- An outer cover for a patrol robot's right side, between its wheels and behind the front tyre. It is seen, so it needs a finished surface.
- Datum: the ground under the middle of the front axle. Positions are outboard, rearward, up, in mm.
- Threaded stand-offs (M5) end at 234, 245, 355; at 234, 350, 302.5; and at 197, 155, 215.
- Front tyre: 300 across, its inner side 213 outboard, axle at 0 rearward and 150 up. It moves 23 up and 8 down. The axle, 25 thick, passes through this cover.
- Rear wheel: 300 across, axle at 580 rearward.
- The nose fills the space above 312 up, as far as 98 rearward. A wheel-well liner reaches 153.5 outboard.
- The rear hood overlaps the top; its inside lies at least 255 outboard.
- Rain, stones, sun. 200 a year.

A large, seen, lightly loaded skin at 200 a year suits vacuum forming: 3 mm ABS, trimmed on a router and painted. It draws off its tool sideways, so the walls lean by 3° and the outer edges are rounded by 7 mm.

The shape has two levels. Beside the tyre a step lies 200 mm outboard, 13 mm clear of the rubber. Behind the wheel arch the flank comes out to 242 mm, inside the hood. The flank ends near 400 mm rearward, so the rear wheel stays clear.

A shallow scoop sets the wall back to 237 mm at the two upper stand-offs, so its 3 mm sit flat on them at 234. The lower one meets the step. All three holes are 6 mm for M5.

The axle passes a notch 36 mm wide, open at the bottom and reaching 195 mm up. At full travel the axle's top is at 185. The notch also lets the panel go on with the axle in place.

The model, in build123d:

```python
"""Right side panel."""

from functools import cache
from math import radians, sqrt, tan
from build123d import *

WALL, DRAFT = 3, 1.5
SKIRT_Z = 140
NOSE_END = 98
SIDE_X, SIDE_INNER, SIDE_END, SIDE_TOP = 242, 154, 396, 410
STEP_X, STEP_Y, STEP_Z = 200, -88, 292
ARCH = [(20, 368), (122, 366, 70), (180, 285, 90), (203, 100)]  # y, z, radius
SCOOP_Y, SCOOP_Z, SCOOP_DEPTH = (216, 368), (182, 210, 380), 10
AXLE_NOTCH = (36, 195)
TUBE = 25
MIDDLE_Z = 302.5
FRAME_FRONT = -75
FRAME_END = 665
SHORT_POSTS, TALL_POSTS = (FRAME_FRONT + TUBE / 2, 155, 425, FRAME_END - TUBE / 2), (100, 245, FRAME_END - TUBE / 2)
WHITE = "#f1f1ee paint"
Z = Vector(0, 0, 1)
ADD = Mode.ADD
CUT = Mode.SUBTRACT


def slope(angle):
    return tan(radians(angle))


def level(z):
    return Plane.XY.offset(z)


def across(y):
    """The plane at y with x to the right and z up; it faces forward."""
    return Plane.XZ.offset(-y)


def along(x):
    """The plane at x with y to the right and z up."""
    return Plane.YZ.offset(x)


def moved_left(a, p, b, by):
    """The corner p between a and b, with its radius, after both edges have moved to their left."""
    come, go = (Vector(*p[:2]) - Vector(*a[:2])).normalized(), (Vector(*b[:2]) - Vector(*p[:2])).normalized()
    corner = Vector(*p[:2]) + Z.cross(come + go) * (by / (1 + come.dot(go)))
    return corner.X, corner.Y, *(r - by if come.cross(go).Z > 0 else r + by for r in p[2:])


def inset(points, by):
    """An anticlockwise outline of (u, v, radius) corners, moved inward."""
    return [moved_left(*three, by) for three in zip(points[-1:] + points[:-1], points, points[1:] + points[:1])]


def outline(points, plane=Plane.XY):
    """A sketch through (u, v) corners; a third number rounds that corner."""
    with BuildSketch() as sketch:
        area = sum(a[0] * b[1] - a[1] * b[0] for a, b in zip(points, [*points[1:], points[0]]))
        Polygon(*[p[:2] for p in (points if area > 0 else points[::-1])], align=None)
        for p in points:
            if len(p) > 2:
                fillet(sketch.vertices().sort_by_distance((*p[:2], 0))[0], p[2])
    return plane * sketch.sketch


def pads(plane, spots, width, height, depth, radius=0, mode=ADD):
    """Rectangles with round corners, extruded from a plane; a radius of half the width gives slots."""
    with BuildSketch(plane) as sketch:
        with Locations(*spots):
            if 2 * radius >= min(width, height):
                SlotOverall(max(width, height), min(width, height), rotation=90 * (height > width))
            elif radius:
                RectangleRounded(width, height, radius)
            else:
                Rectangle(width, height)
    extrude(sketch.sketch, depth, dir=plane.z_dir, mode=mode)


def bosses(plane, spots, d, depth, mode=ADD):
    with BuildSketch(plane) as sketch:
        with Locations(*spots):
            Circle(d / 2)
    extrude(sketch.sketch, depth, dir=plane.z_dir, mode=mode)


def holes(plane, spots, d, depth):
    bosses(plane, spots, d, depth, CUT)


PIECES = {}


def listed(name, **words):
    PIECES[name] = words
    return lambda function: function


def made(name, material, finish, **more):
    return listed(name, folder=name.lower().replace(" ", "_"), material=material, finish=finish, **more)


@cache
def side_form(wall):
    """The left side as a solid, drafted along x: the step beside the tyre, the wheel arch, and the scoop over the sill."""
    low, base = SKIRT_Z - 40, SIDE_INNER - 8
    flank = [(*ARCH[0], 12), *ARCH[1:3], (*ARCH[3], 12), (SIDE_END, low, 12), (SIDE_END, SIDE_TOP, 12), (ARCH[0][0], SIDE_TOP, 12)]
    step = [(STEP_Y, low + 20, 14), (260, low + 20, 14), (260, STEP_Z + 16, 14), (STEP_Y + 18, STEP_Z + 16, 14), (STEP_Y, STEP_Z, 14)]
    scoop = [(SCOOP_Y[0] + 8, SCOOP_Z[0], 16), (SCOOP_Y[1], SCOOP_Z[0], 16), (SCOOP_Y[1], SCOOP_Z[2], 16), (SCOOP_Y[0] - 24, SCOOP_Z[2], 16)]
    floor = [(SIDE_X - SCOOP_DEPTH, 0), (SIDE_X - SCOOP_DEPTH, SCOOP_Z[1], 8), (SIDE_X - 5, SCOOP_Z[1] + 10, 8), (SIDE_X - 5, 500), (0, 500), (0, 0)]
    with BuildPart() as form:
        for points, face in ((flank, SIDE_X), (step, STEP_X)):
            with BuildPart() as mound:
                loft([outline(inset(points, wall - (face - x) * slope(2 * DRAFT)), along(x)) for x in (base, face - wall)], ruled=True)
                fillet(mound.edges().group_by(Axis.X)[-1], 7 - wall)
        with BuildPart(mode=CUT) as recess:
            loft([outline(inset(scoop, -d - wall * sqrt(2)), along(SIDE_X - SCOOP_DEPTH + d)) for d in (-WALL - 1, SCOOP_DEPTH + 1)], ruled=True)
            extrude(outline(inset(floor, wall), across(0)), 600, both=True, mode=CUT)
            fillet([e for e in recess.edges() if e.bounding_box().max.X < SIDE_X and not (e.length > 100 and abs(e.center().Z - SCOOP_Z[1]) < 20)], 3 + wall)
        fillet(form.faces().sort_by(Axis.X)[-1].inner_wires()[0].edges(), 7 - wall)
    return form.part


SIDE_TRIM = [(NOSE_END + 1, SIDE_TOP + 30), (NOSE_END + 1, STEP_Z + 40), (-10, STEP_Z + 40), (-10, SIDE_TOP + 30)]
PANEL_SCREWS, WELL_SCREW = [(TALL_POSTS[1], 355), (350, MIDDLE_Z)], (SHORT_POSTS[1], 215)  # y, z


@made("Left side panel", "ABS", WHITE)
@cache
def make_left_side_panel():
    with BuildPart() as panel:
        add(side_form(0))
        add(side_form(WALL), mode=CUT)
        split(bisect_by=along(SIDE_INNER))
        split(bisect_by=level(SKIRT_Z))
        extrude(outline(SIDE_TRIM, along(0)), 300, mode=CUT)
        pads(along(STEP_X), [(0, AXLE_NOTCH[1] - 60)], AXLE_NOTCH[0], 120, -WALL, AXLE_NOTCH[0], CUT)
        holes(along(SIDE_X + 1), [*PANEL_SCREWS, WELL_SCREW], 6, -50)
    return panel.part


@made("Right side panel", "ABS", WHITE)
def make_right_side_panel():
    with BuildPart() as panel:
        add(make_left_side_panel())
        mirror(about=Plane.YZ, mode=Mode.REPLACE)
    return panel.part


result = make_right_side_panel()
```
